A robot's gripper turns endlessly about its own length on this spindle. Measured from the front face of the wrist housing, a 17 x 25 x 4 lip seal lies 0 to 4 mm behind, and 15 mm bearings 4 to 9 and 55 to 60 mm behind. A 15 mm gear sits further back, with its M3 screw at 69 mm; a cover leaves room to 73 mm. Wires and an 8 mm slip-ring sleeve need a way through the middle. The gripper's tube, 35 mm outside and bored 32.4, starts 3 mm in front; three evenly spaced M3 screws, and a 6 mm cable hole midway between two of them, pass its wall at 10 mm. With 2 kg held, about 6.5 N m bends the spindle at the front bearing. It turns at 15 rpm with up to 2.2 N m, in rain and dust. Thirty a year.

The arm's far end should be light, and the stress is low. At the front bearing the section is 15 mm with an 8 mm bore, and 6.5 N m gives about 21 MPa. So I turn it from 7075 rather than steel, with both bearing seats cut in one chucking.

The shaft is one straight 15 mm from the rear end to the seal, so gear and rear bearing slide on from behind. There it steps up to 17 mm: the step stops the front bearing, and the seal runs on it. Hard anodising protects this land. It will wear sooner than steel, but at 15 rpm I accept that.

A 35 mm flange clears the housing by 0.5 mm and stops the tube. The spigot in front of it is 17 mm long. Its bore opens to 23 mm for the wires and still leaves 4.7 mm of wall for the M3 threads.

The model, in FreeCAD:

```python
"""Spindle. Its axis is z, pointing forward; the wrist housing's front face is at z = 57."""

import FreeCAD as App
import Part
from FreeCAD import Vector
import math

FIT = 0.05  # comes off a shaft or spigot that slides in
SLIDE = 0.02  # the play of a bearing ring that is pushed on or in by hand
LEAD = 0.5  # lead-in chamfer
B6802 = (15, 24, 5)
TUBE_D = 35
TUBE_SEAT = 32.4
ROLL_HUB = 20
SPINDLE_BORE = 8
SPINDLE_END = -15
GRIP_TUBE_Z = 60
SPINDLE_SCREW_Z = 67
ROLL_NOSE, ROLL_SEAL = 57, (17, 25, 4)


def radial(angles, d, z):
    """Points on diameter d at height z, each with its direction towards the axis."""
    places = []
    for a in angles:
        x, y = math.cos(math.radians(a)), math.sin(math.radians(a))
        places.append((Vector(d / 2 * x, d / 2 * y, z), Vector(-x, -y, 0)))
    return places


THIRDS = (0, 120, 240)


def tube_screws(z, turn):
    return radial([a + turn for a in THIRDS], TUBE_D, z)


SPINDLE_SCREWS = tube_screws(SPINDLE_SCREW_Z, 30)
CAMERA_LEAD = radial((90,), TUBE_D, SPINDLE_SCREW_Z)


def holes(places, d, depth):
    return [Part.makeCylinder(d / 2, depth, point, inward) for point, inward in places]


def broken(profile):
    """The corners (d, z) of a turned profile; a third number chamfers that corner."""
    corners = []
    for k, (d, z, *size) in enumerate(profile):
        here = Vector(d / 2, 0, z)
        for other in (profile[k - 1], profile[(k + 1) % len(profile)]) if size else ():
            corners.append(here + (Vector(other[0] / 2, 0, other[1]) - here).normalize() * size[0])
        if not size:
            corners.append(here)
    return corners


def turned(profile):
    corners = broken(profile)
    section = Part.Face(Part.makePolygon(corners + corners[:1]))
    return section.revolve(Vector(0, 0, 0), Vector(0, 0, 1), 360)


ROLL_SEAL_Z = ROLL_NOSE - ROLL_SEAL[2]
SPINDLE = [(SPINDLE_BORE, SPINDLE_END), (B6802[0] - SLIDE, SPINDLE_END, LEAD), (B6802[0] - SLIDE, ROLL_SEAL_Z), (ROLL_SEAL[0], ROLL_SEAL_Z, 0.3), (ROLL_SEAL[0], ROLL_NOSE + 0.5),
           (TUBE_D, ROLL_NOSE + 0.5), (TUBE_D, GRIP_TUBE_Z), (TUBE_SEAT - FIT, GRIP_TUBE_Z), (TUBE_SEAT - FIT, GRIP_TUBE_Z + 17, LEAD), (23, GRIP_TUBE_Z + 17), (23, GRIP_TUBE_Z + 2), (SPINDLE_BORE, GRIP_TUBE_Z + 2)]
GEAR_SCREW = radial((90,), ROLL_HUB, SPINDLE_END + 3)

spindle = turned(SPINDLE)
spindle = spindle.cut(holes(GEAR_SCREW, 3, 8) + holes(SPINDLE_SCREWS, 3, 8) + holes(CAMERA_LEAD, 6, 8))

result = spindle
Part.show(result)
```
